In a robot's forearm this hollow shaft must be able to carry 1.1 Nm, 3.3 Nm at peaks, from a belt pulley to a sleeve at up to 4,600 rpm. Positions run forward from the rear face of its rear ball bearing, which is 35 × 47 × 7 mm and locates the shaft. The pulley's 35 mm bore reaches from −15.5 to 0 mm; two M5 set screws at right angles hold it, at −10.5 mm. The sleeve's 36 mm bore reaches from 475 mm to a shoulder at 495 mm, and a bearing round the sleeve supports that end at 500 mm. A second shaft, 27 mm across, turns inside at another speed. The housing's passage is 43 mm wide. Further forward, at 90 mm, another turning shaft crosses above, 35 mm from axis to axis; it is 30 mm across, and 36 mm from 10 mm left of the crossing onward. Screw heads stand there too, 20 mm to the right of the hollow shaft's axis. The shaft enters from the front; bearing and pulley go on from behind, and the pulley must come off again by hand. Yearly number: 400.

Drawn precision tube in S355 comes with its bore finished. 37 mm is no stock size, so 38 × 4.5 mm is bought and its outside turned down by 1 mm; otherwise only ends and seats need work. At 37 mm outside and 29 mm inside, it clears the inner shaft by 1 mm all round, the housing's passage by 3 mm, the screw heads by 1.5 mm and the crossing shaft by just over 1 mm.

Torque is small, so whirling matters more. Held at two points 497 mm apart, the tube has its first critical speed at π/2 × 11.75 / 497² × 5.17·10⁶ = 386 Hz, or 23,000 rpm, five times its top speed.

At the rear it steps down to 35.012 mm for the bearing, which is pressed against the 1 mm shoulder. Behind that it is 34.98 mm, so the pulley slides on cold. Two flats at right angles take the pulley's set screws and keep their burrs below the surface, where they cannot hold the pulley fast.

The front 22 mm are 36.03 mm across, a press fit in the sleeve. The seats are ground.

The model, in CadQuery:

```python
"""Outer tube, along z, with its front end up. The brief's zero, the rear face of the rear bearing, lies at z = -90."""

import cadquery as cq

EDGE = 0.4  # chamfer on turned edges
PRESS = 0.03
TIGHT = 0.012
SLIDE = 0.02
B6807_BORE, B6807_WIDTH = 35, 7
BULKHEAD_X = -92
TUBE_BEARING_X = BULKHEAD_X + 2  # rear face of the outer tube's bearing
SET_SCREW_X = -100.5
TUBE_FLAT = 6
SLEEVE_BEARING_X, SLEEVE_GRIP, TUBE_MOUTH = 407, 20, 1  # the mouth: the lead-in of a tube's bore

START = -104.5
BEARING_END = TUBE_BEARING_X + B6807_WIDTH
END = SLEEVE_BEARING_X - 2
SHOULDER = END - SLEEVE_GRIP - 2

# radii
rear = (B6807_BORE - SLIDE) / 2
seat = (B6807_BORE + TIGHT) / 2
body = 37 / 2
front = (36 + PRESS) / 2
bore = 29 / 2

# half section (radius, z)
points = [
    (rear - EDGE, START),
    (rear, START + EDGE),
    (rear, TUBE_BEARING_X),
    (seat, TUBE_BEARING_X + seat - rear),
    (seat, BEARING_END),
    (body - EDGE, BEARING_END),
    (body, BEARING_END + EDGE),
    (body, SHOULDER - (body - front)),
    (front, SHOULDER),
    (front, END - EDGE),
    (front - EDGE, END),
    (bore + TUBE_MOUTH, END),
    (bore, END - TUBE_MOUTH),
    (bore, START + EDGE),
    (bore + EDGE, START),
]
tube = cq.Workplane("XZ").polyline(points).close().revolve(360, (0, 0), (0, 1))

# flats for the set screws, 17 from the axis
flat = (
    cq.Workplane("XY")
    .box(6, 20, TUBE_FLAT, centered=(False, True, True))
    .translate((17, 0, SET_SCREW_X))
)
for a in (0, 90):
    tube = tube.cut(flat.rotate((0, 0, 0), (0, 0, 1), a))

result = tube
```
